One side of an electrical cabinet is still open. Its panel must give access to the power electronics and carry the battery isolator.

Datum: the lower rear corner of the cabinet, X forward, Z up.

- The cabinet's shell is a folded 3 mm sheet, 647 mm long and 685 mm high. From X 422 its roof slopes down to Z 594 at the front. Its outer bends have a 6 mm radius. The panel is welded onto the shell's edge.
- A foot bar, 10 mm high, is welded inside along the bottom.
- A door lies outside, X 13 to 434, Z 15 to 635, on hinges welded to the panel at X 6. Its latch at X 396 hooks behind an edge 24 mm further forward.
- Isolator: centre X 524, Z 517; body 62 mm square, bezel 90 mm, M3 screws at ±39 mm.

It carries a 6 kg door and a hand on the switch, in a dry hall. 20 a year.

The shell already gives the cabinet its depth, so this panel can stay flat. It is laser-cut from 3 mm S235, the same thickness as the shell it is welded to. Its outline follows the shell, with 6 mm corners at the bends, so the seam runs flush.

The doorway is 400 x 578 mm, from X 20 to 420 and Z 35 to 613. Its front edge is where the latch hooks in. The door laps over it by 7 mm at the hinges, 14 mm at the latch and at least 20 mm above and below. A strip 20 mm wide remains behind the doorway for the hinges.

The isolator gets a 64 mm square opening, 1 mm clear all round. Its M3 screws are tapped into the sheet, which gives six turns. The panel is painted after welding.

The edges of the outer face are broken by 0.4 mm, and so are the inner edges of both openings. With the outer ones alone, the doorway's inner edge would stay as sharp as the laser leaves it, and a hand drawn back from the electronics meets it. All are ground before the panel is welded in.

The model, in CadQuery:

```python
"""Power side. The brief's datum, the cabinet's lower rear corner, lies at X 2738, Z 505 here. Y runs outward from the middle of the sheet."""

from math import radians, tan
import cadquery as cq

SIDES = (-1, 1)
SKIN = 3
BREAK = 0.4  # cut edges that a hand meets are ground off by so much, at 45 degrees
HOOD_X = (2735, 3393)
HOOD_TOP = 505
BAY_X = (HOOD_X[0] + SKIN, HOOD_X[1] - SKIN)
CABINET_X = (BAY_X[0], 3385)
CABINET_TOP = 1190
SLOPE_X = 3160
SLOPE_ANGLE = 22
CABINET_OUTLINE = [(CABINET_X[0], HOOD_TOP), (CABINET_X[0], CABINET_TOP), (SLOPE_X, CABINET_TOP),
                   (CABINET_X[1], CABINET_TOP - (CABINET_X[1] - SLOPE_X) * tan(radians(SLOPE_ANGLE))), (CABINET_X[1], HOOD_TOP)]
DOORWAY_X = (2758, 3158)
DOORWAY_Z = (540, 1118)
DISPLAY_AT = (3262, 1022)
ISOLATOR_AT, ISOLATOR_SIZE = DISPLAY_AT, (90, 90)  # its centre and its bezel
BEZEL = 14


def corners(a, b):
    """The four points (+-a, +-b)."""
    return [(i * a, j * b) for i in SIDES for j in SIDES]


def about(middle, size):
    """The two ends of a size that is centred on middle."""
    return middle - size / 2, middle + size / 2


def bezel_holes(size):
    return corners(size[0] / 2 - BEZEL / 2 + 1, size[1] / 2 - BEZEL / 2 + 1)


def window(u, v, r=5):
    """A cutter for a rounded opening between two pairs of limits."""
    return (
        cq.Workplane("XZ")
        .center(sum(u) / 2, sum(v) / 2)
        .rect(u[1] - u[0], v[1] - v[0])
        .extrude(SKIN, both=True)
        .edges("|Y")
        .fillet(r)
    )


def panel_cutout(at, size):
    """The opening for a device with a bezel."""
    return window(about(at[0], size[0] - 2 * BEZEL + 2), about(at[1], size[1] - 2 * BEZEL + 2), 3)


def make_power_side():
    side = (
        cq.Workplane("XZ")
        .polyline(CABINET_OUTLINE)
        .close()
        .extrude(SKIN / 2, both=True)
        .edges("|Y and (not <Z)")
        .fillet(2 * SKIN)
        .cut(window(DOORWAY_X, DOORWAY_Z))
        .cut(panel_cutout(ISOLATOR_AT, ISOLATOR_SIZE))
    )

    # a hand drawn back through the doorway meets its inner edge
    outer_edges = side.faces(">Y").edges().vals()
    inner_edges = [edge for wire in side.faces("<Y").val().innerWires() for edge in wire.Edges()]
    side = side.newObject([*outer_edges, *inner_edges]).chamfer(BREAK)

    # four M3 holes for the isolator
    screws = (
        cq.Workplane("XZ")
        .center(*ISOLATOR_AT)
        .pushPoints(bezel_holes(ISOLATOR_SIZE))
        .circle(3 / 2)
        .extrude(SKIN, both=True)
    )
    return side.cut(screws)


result = make_power_side()
```
